At the foot of a fuse carrier, this ring anchors the fuse link's tail, takes its 100 A and carries the handle. Datum: its lower face and the carrier's axis.

A brass ferrule, 32 mm outside and 26.5 mm inside, ends 15 mm above the datum. An indicator slides through the same bore. The handle's three posts meet the lower face 22.5 mm from the axis, at 90, 180 and 270 degrees. Their 3.5 mm screws come from above.

At 0 degrees the tail rises about 22 mm from the axis. It is 6.5 mm copper rope of 25 mm², pulling 33 N. A flat plate must press it to 3 mm. The plate is 19 mm long across the tail, 14.6 mm high and 3 mm thick. Its M5 × 14 bolt, with a 1.2 mm washer, sits 11.7 mm from one end, and the plate mustn't turn. Everything must pass a 69 mm throat. Annual need is 20,000.

Ring and ferrule carry current together, so I make the ring of brass, solder it on and silver it. It is turned from tube, 54 mm across and 15 mm thick. A 9 mm collar above has a 32.2 mm socket for the ferrule, with 0.1 mm for solder.

The tail lies in a milled channel whose floor is 20.5 mm from the axis. One end of the plate rests on a ledge 3 mm above that floor, and the other presses the tail. Between the channel's wall and the bolt there is 9.5 × 3 mm, just over the rope's 25 mm². The same wall stops the plate from turning. The channel is open above and below, so the tail can be pulled tight and trimmed.

The M5 thread has about 9 mm of brass behind the floor, and the bolt uses 6.8 mm of it. Three 3.8 mm holes pass the handle's screws.

The part in CadQuery (millimetres):

```python
"""End ring. The tail runs up through the channel in its side; the clamp plate rests on the ledge, and the channel's wall keeps it from turning."""

import cadquery as cq

EDGE = 0.5  # chamfer on turned edges
M5 = 5
LOWER_D = 32
POCKET_D = 26.5
RING_D = 54
RING_T = 15
COLLET_D = 36
COLLET_L = 9
SOLDER = 0.1
SEAT_X, SEAT_FROM, SEAT_TO, PINCH = 20.5, -5.5, 10, 3  # the tail's channel; PINCH is the tail as flattened
CLAMP_Y = 6.5
POST_R = 22.5
POST_CLEAR = 3.8
POSTS = [(0, POST_R), (-POST_R, 0), (0, -POST_R)]


def turned(*corners):
    """A solid about z from its (radius, height) corners."""
    return cq.Workplane("XZ").polyline(corners).close().revolve(360, (0, 0), (0, 1))


r, socket, top = RING_D / 2, LOWER_D / 2 + SOLDER, RING_T + COLLET_L
ring = turned((POCKET_D / 2, 0), (r - EDGE, 0), (r, EDGE), (r, RING_T - EDGE), (r - EDGE, RING_T), (COLLET_D / 2, RING_T),
              (COLLET_D / 2, top), (socket, top), (socket, RING_T), (POCKET_D / 2, RING_T))

channel = (
    cq.Workplane("XY")
    .moveTo(SEAT_X, SEAT_FROM)
    .rect(r, SEAT_TO - SEAT_FROM, centered=False)
    .extrude(RING_T)
    .moveTo(SEAT_X + PINCH, SEAT_FROM)
    .rect(r, r, centered=False)
    .extrude(RING_T)
)
posts = cq.Workplane("XY").pushPoints(POSTS).circle(POST_CLEAR / 2).extrude(RING_T)
clamp = cq.Workplane("YZ").moveTo(CLAMP_Y, RING_T / 2).circle(M5 / 2).extrude(r)

result = ring.cut(channel).cut(posts).cut(clamp)
```
